- What it does: closes the round opening through which a fitter reaches a motor pulley and its belt, on the elbow of a robot arm.
- Datum: the pulley's axis and the machined face round the opening.
- Face: 99 mm across; opening 62 mm.
- Three M4 threads, 8 mm deep, evenly spaced on an 83 mm circle.
- Pulley and shaft end stay below the face.
- The turning forearm passes at least 65 mm in front of the face.
- Dust, splashed coolant and knocks from fixtures; IP54. The joint is closed with sealant.
- It comes off at every belt change.
- 500 needed each year.

This is a guard that takes knocks, so it is a small aluminium casting with 4 mm walls. At 500 a year a sand pattern is cheap enough.

It is a shallow cup, 98 mm across at the rim, just inside the 99 mm face. It stands 22 mm high, well short of the forearm. The sides have 1.5° of draft and the top edge is rounded by 3 mm, so it leaves the sand easily and has no sharp corner.

The screws stand inside the wall line. Each has a boss that runs out into the wall, so no thin gap of sand is left between them. Seats of 8 mm are sunk to 14 mm above the rim, which hides the M4 heads below the top.

The rim is faced, which gives the sealant a flat land.

CAD program (CadQuery, mm):

```python
"""Belt lid."""

import math
import cadquery as cq

DRAFT = 1.5  # degrees on cast walls
STOCK = 2.5  # on cast faces that are machined
CLEAR = {3: 3.4, 4: 4.5, 5: 5.5, 6: 6.6, 8: 9, 10: 11, 12: 13.5}  # ISO 273 medium
BELT_BOX = (143, 179, 51)  # back, front, radius round the motor
LID_DEPTH, LID_WALL, LID_SEAT = 22, 4, 14  # black cap on the belt box

BELT_LID_BOLTS = 2 * BELT_BOX[2] - 19


def screw_ribs(width, height):
    """Bosses round the cover's screws, run out into the wall beside them; they thicken towards the cover's top."""
    return (
        cq.Workplane("XY", origin=(0, 0, -STOCK - 2))
        .polarArray(BELT_LID_BOLTS / 2 + width, 0, 360, 3)
        .slot2D(3 * width, width)
        .extrude(height, taper=-DRAFT)
    )


def lid_shell(wall, radius):
    bottom, top = -STOCK - wall / 4, LID_DEPTH - wall
    r = BELT_BOX[2] - 2 - wall
    r_top = r - (top - bottom) * math.tan(math.radians(DRAFT))
    return (
        cq.Workplane("XZ")
        .polyline([(0, bottom), (r, bottom), (r_top, top), (0, top)])
        .close()
        .revolve(360, (0, 0, 0), (0, 1, 0))
        .faces(">Z")
        .edges()
        .fillet(radius)
    )


lid_outside = lid_shell(0, 3)
lid_room = lid_shell(LID_WALL, 2).cut(screw_ribs(13, LID_DEPTH + 4))
rim = cq.Workplane("XY").rect(2 * BELT_BOX[2], 2 * BELT_BOX[2]).extrude(-2 * STOCK)

lid = lid_outside.cut(lid_room).cut(rim)

# screws and their seats
lid = (
    lid.copyWorkplane(cq.Workplane("XY", origin=(0, 0, LID_DEPTH)))
    .polarArray(BELT_LID_BOLTS / 2, 0, 360, 3)
    .cboreHole(CLEAR[4], 8, LID_DEPTH - LID_SEAT)
)

result = lid
```
